This cover closes the underside of a small servo and keeps dust and splashes off its circuit board. Heights z are from the servo's base, x from its middle; mm.

- Case above: its foot is at z 2.825, outline 39.4 × 20.4, walls 1.1 thick, with screw columns of radius 1.9 at (±17.1, ±7.6). A 0.8 rubber cord must be squeezed in the seam.
- Four 2 mm screws pass up through the cover. Their heads, 3.5 across and 1.3 high, bear at z 1, and each has a 2 × 0.5 O-ring.
- Board: underside at z 2.5, 15.6 wide, from x -17.3 to 13.5, with both corners at -x cut off by 3.8 at 45°. Its parts hang to z 1.4, but keep off the outer 0.8 of the long edges. Case ribs hold it down from above at x -1.55 and 11.5.
- It also closes a 5.2 wide grommet notch at +x.
- The closed servo passes a 41 × 20.5 opening.
- 50,000 a year.

The board's parts reach down to z 1.4, so the floor can be 1 mm thick and still clear them by 0.4 mm. Round the two screws at -x the cover stands up to z 2.175 and reaches 0.5 mm under the board's cut corners, where parts that hang to z 1.4 would hit it. It can't draw back: the screw head's notch and the 0.85 mm wall round it take a radius of 2.9 mm, and the cut edge passes 2.4 mm from the screw's axis. So I ask the board's designer to keep the parts 0.8 mm off those two edges too, as along the long ones; they then clear the cover by 0.3 mm. I mould the cover in PA6-GF30 with a plain two-plate tool; the outside drafts 1°.

A land set in 0.9 mm from the edge rises to the case's foot. It fixes the seam at 0.65 mm, so the 0.8 mm cord is squeezed 19% however hard the screws are driven. Lips 0.8 mm high guide the cover in between the side walls with 0.1 mm of play.

Four ledges stand under the board's edges, opposite the ribs above, and stop 0.1 mm short of it. The board is held without being bent.

The screw heads sit in open corner notches 1 mm deep, and stand 0.3 mm below the base. Above each head a 2.75 mm pocket squeezes the O-ring 25% against the shank. Notch and tray stay 0.85 mm apart, seen from below.

The model, in CadQuery:

```python
"""Bottom cover."""

import math
import cadquery as cq

CASE_L, CASE_W, CASE_R = 39, 20, 1.3  # at the upper seam
WALL, INSIDE_R = 1.1, 0.3
DRAFT = 0.5
MOUTH = 0.3  # the lead-in of the lips
LOWER_SEAM, UPPER_SEAM, SEAM_GAP = 2.5, 25.5, 0.65
COVER_TOP, MIDDLE_FOOT = LOWER_SEAM - SEAM_GAP / 2, LOWER_SEAM + SEAM_GAP / 2
MIDDLE_TOP = UPPER_SEAM - SEAM_GAP / 2
SLOPE = math.tan(math.radians(DRAFT))
FLARE = (MIDDLE_TOP - MIDDLE_FOOT) * SLOPE  # the case widens by this a side toward its base
LAND_INSET = 0.9  # the land runs all round inside each seam, and bears on the next part's wall and columns
LIP_T, LIP_H, LIP_PLAY = 1, 0.8, 0.1
LIP_INSET = WALL + LIP_PLAY
SCREW_X, SCREW_Y = 17.1, 7.6
COLUMN_FOOT_R = 1.9
SCREW_CLEAR = 2.2
CORNERS = [(sx * SCREW_X, sy * SCREW_Y) for sx in (1, -1) for sy in (1, -1)]
FLOOR = 1
COVER_CHAMFER, NOTCH_Z, NOTCH_R, NOTCH_WALL = 0.9, 1, 2.05, 0.85
RING_POCKET_D = 2.75
RING_POCKET_H = 0.65
BULKHEAD_X = -1.55
LEDGE_X, LEDGE_Y, LEDGE_T, LEDGE_PLAY = 11.5, 7, 1.2, 0.1
BOARD_Z = 2.5


def level(z):
    return cq.Workplane("XY", origin=(0, 0, z))


def plan(grow=0.0):
    """The case's outline, larger by grow a side than at the upper seam."""
    return cq.Sketch().rect(CASE_L + 2 * grow, CASE_W + 2 * grow).vertices().fillet(CASE_R + grow).reset()


def well(grow, column_r):
    """The room inside a seam's land."""
    inset = LIP_INSET + LIP_T - grow
    return (
        cq.Sketch()
        .rect(CASE_L - 2 * inset, CASE_W - 2 * inset)
        .push(CORNERS)
        .circle(column_r, mode="s")
        .reset()
        .clean()
        .vertices()
        .fillet(0.5)
        .reset()
    )


def lips(z, grow, spans):
    """The lips that guide a case part in between the side walls of the next; spans: from and to, along X."""
    y = CASE_W / 2 - (LIP_INSET - grow) - LIP_T / 2
    part = level(z)
    for x0, x1 in spans:
        x = (x0 + x1) / 2
        part = part.union(level(z).pushPoints([(x, -y), (x, y)]).slot2D(x1 - x0, LIP_T).extrude(LIP_H))
    return part.faces(">Z").edges().chamfer(MOUTH)


part = (
    cq.Workplane(cq.Plane(origin=(0, 0, COVER_TOP), xDir=(1, 0, 0), normal=(0, 0, -1)))
    .placeSketch(plan(FLARE))
    .extrude(COVER_TOP, taper=2 * DRAFT)
    .faces("<Z")
    .edges()
    .chamfer(COVER_CHAMFER)
)
part = part.union(level(COVER_TOP).placeSketch(plan(FLARE - LAND_INSET)).extrude(SEAM_GAP))

# Tray, lips, and ledges under the board
part = (
    part.cut(level(FLOOR).placeSketch(well(FLARE, NOTCH_R + NOTCH_WALL)).extrude(MIDDLE_FOOT - FLOOR))
    .faces(cq.selectors.NearestToPointSelector((0, 0, FLOOR)))
    .edges()
    .fillet(INSIDE_R)
)
part = part.cut(level(COVER_TOP).placeSketch(well(FLARE, COLUMN_FOOT_R)).extrude(SEAM_GAP))
lip_y, end = CASE_W / 2 + FLARE - LIP_INSET - LIP_T, SCREW_X - COLUMN_FOOT_R - 2 * LIP_PLAY
gap = LEDGE_T / 2 + 2 * LIP_PLAY
part = part.union(
    lips(MIDDLE_FOOT, FLARE, [(-end, BULKHEAD_X - gap), (BULKHEAD_X + gap, LEDGE_X - gap), (LEDGE_X + gap, end)])
)
ledges = (
    level(FLOOR)
    .pushPoints([(x, side * (LEDGE_Y + lip_y + 0.2) / 2) for x in (BULKHEAD_X, LEDGE_X) for side in (1, -1)])
    .rect(LEDGE_T, lip_y + 0.2 - LEDGE_Y)
    .extrude(BOARD_Z - LEDGE_PLAY - FLOOR)
)
part = part.union(ledges)

# Corner notches for the screw heads, with pockets for their rings
side = 8
notches = (
    cq.Workplane("XY")
    .rarray(2 * (SCREW_X - NOTCH_R) + side, 2 * (SCREW_Y - NOTCH_R) + side, 2, 2)
    .rect(side, side)
    .extrude(NOTCH_Z)
    .edges("|Z")
    .fillet(NOTCH_R)
)
ring_pockets = level(NOTCH_Z).pushPoints(CORNERS).circle(RING_POCKET_D / 2).extrude(RING_POCKET_H)
screw_holes = level(NOTCH_Z).pushPoints(CORNERS).circle(SCREW_CLEAR / 2).extrude(MIDDLE_FOOT - NOTCH_Z)

result = part.cut(notches).cut(ring_pockets).cut(screw_holes)
```
